- Closes one end of an operator's box; two to a box, 120 a year.
- The box's body is a C section of 1.5 mm steel sheet, 190 mm high and 76 mm deep outside, with outer bend radii of 3.5 mm. Its front edges are turned in by 16 mm and leave a gap of 158 mm between them.
- Datum: the body's cut end, which is flat and square to its length. This part is welded against it.
- A 317 mm wide panel lies over the front on a foam seal. The finished box is 335 mm long, so the panel's edge comes 9 mm inside the box's outer end. The seal needs a flat rim there, level with the body's turned-in edges.
- Wood dust must stay out. Hands push and pull the box; otherwise there is no load.
- The outside is in the operator's view.

The body already has a rim along two sides of its opening; this piece has to close the end and supply the third. One bend does both: a flat of 190 x 76 mm with a 16 mm return along the front.

It is 1.5 mm DC01, laser cut, the same steel and thickness as the body, so the weld heats both evenly. The corners are rounded to 3.5 mm to follow the body's bends.

The return is 157 mm long and slips between the body's edges with 0.5 mm at each side. It lies level with them, and the panel overlaps it by 7 mm, so the foam is backed all the way round.

Beside the bend, 1.5 mm reliefs keep the sheet from tearing where the return stops short of the full height. They are welded shut, because dust would enter there. It would also enter by the 0.5 mm gaps beside the return: 7.5 mm of each lies outside the panel's edge, where nothing presses the foam down. Both gaps are therefore welded shut as well, over their full 14.5 mm, and ground flush with the rim. The box is then powder coated.

The part in CadQuery (millimetres):

```python
"""Box end. z = 0 is the flat's outer face; the body's cut end meets it at z = 1.5. x points to the box's front, and the return runs along +z into the body."""

import cadquery as cq

SHEET_T = 1.5
SHEET_R = 2
BOX = (335, 190, 76)
BOX_RETURN = 16

wide = BOX[1]
between = BOX[1] - 2 * BOX_RETURN
start, end = -BOX[2] / 2, BOX[2] / 2
t, r = SHEET_T, SHEET_R

flat = (
    cq.Workplane("XY")
    .rect(end - start, wide)
    .extrude(t)
    .edges("|Z")
    .fillet(r + t)
)

# bend reliefs, welded shut
relief = r + t + 1
reliefs = (
    cq.Workplane("XY")
    .center(end - relief / 2, 0)
    .rect(relief, between - 1 + 2 * t)
    .extrude(t)
)

# Bent sheet whose section lies in XZ.
folded = (
    cq.Workplane("XZ")
    .moveTo(start, 0)
    .lineTo(end - r - t, 0)
    .tangentArcPoint((end, r + t), relative=False)
    .lineTo(end, BOX_RETURN)
    .lineTo(end - t, BOX_RETURN)
    .lineTo(end - t, r + t)
    .tangentArcPoint((end - r - t, t), relative=False)
    .lineTo(start, t)
    .close()
    .extrude((between - 1) / 2, both=True)  # the 0.5 gap at each side is welded shut and ground flush
)

result = flat.cut(reliefs).union(folded)
```
